Cooling air in a small laboratory instrument should go through the heat sink's fins, not around them or back past the fan. A filler is needed on each side of the duct, 3,000 a year in all.

Seen from the side (y from the rear, z from the bench, mm), the neighbours are:

- duct wall, to which the filler is fixed, ending at y 190;
- fins, y up to 144.5, z 48 to 77.5: their side is 7.5 from the wall;
- fan, y 170 to 195: its side is 7 from the wall;
- steel box, top at z 46.5, front at y 140;
- duct floor at z 18.5, which bends up into the fan's bulkhead at y 195;
- duct roof at z 86;
- fan lead, leaving sideways at y 192.5, z 65.

The air is warm. The filler must stay in place without screws, and go in before the fan.

Two lanes of slightly different width have to be shut by one piece, so it should be soft and a little too thick. Self-adhesive silicone sponge, 8 mm thick, stands the warm air and is squeezed 0.5 mm against the fins and 1 mm against the fan.

A flat outline suits a steel-rule die, and one outline serves both sides, with the adhesive on opposite faces. It starts at y 120, so it overlaps the last 24.5 mm of the fins, and runs on beside the fan to y 194.5, 4.5 mm past the end of the wall. The lower edge steps over the steel box at y 140 and then drops to z 19, just above the floor.

Two corners are taken away. The lower front one is cut off by 3 mm to clear the bend of the floor. Above z 58 the strip ends at y 188, which leaves a passage for the fan's lead.

The model, in FreeCAD:

```python
"""Duct foam."""

import FreeCAD as App
import Part
from FreeCAD import Vector

SKIRT_Z = 86
BOX_Y, BOX_Z = (8, 140), 46.5
DUCT_T, DUCT = 8, [(120, BOX_Z), (BOX_Y[1], BOX_Z), (BOX_Y[1], 19), (191.5, 19), (194.5, 22), (194.5, 58), (188, 58), (188, SKIRT_Z), (120, SKIRT_Z)]  # y and z


def outline(points):
    return Part.Face(Part.makePolygon([Vector(a, b, 0) for a, b in points + points[:1]]))


foam = outline(DUCT).extrude(Vector(0, 0, DUCT_T))

result = foam
Part.show(result)
```
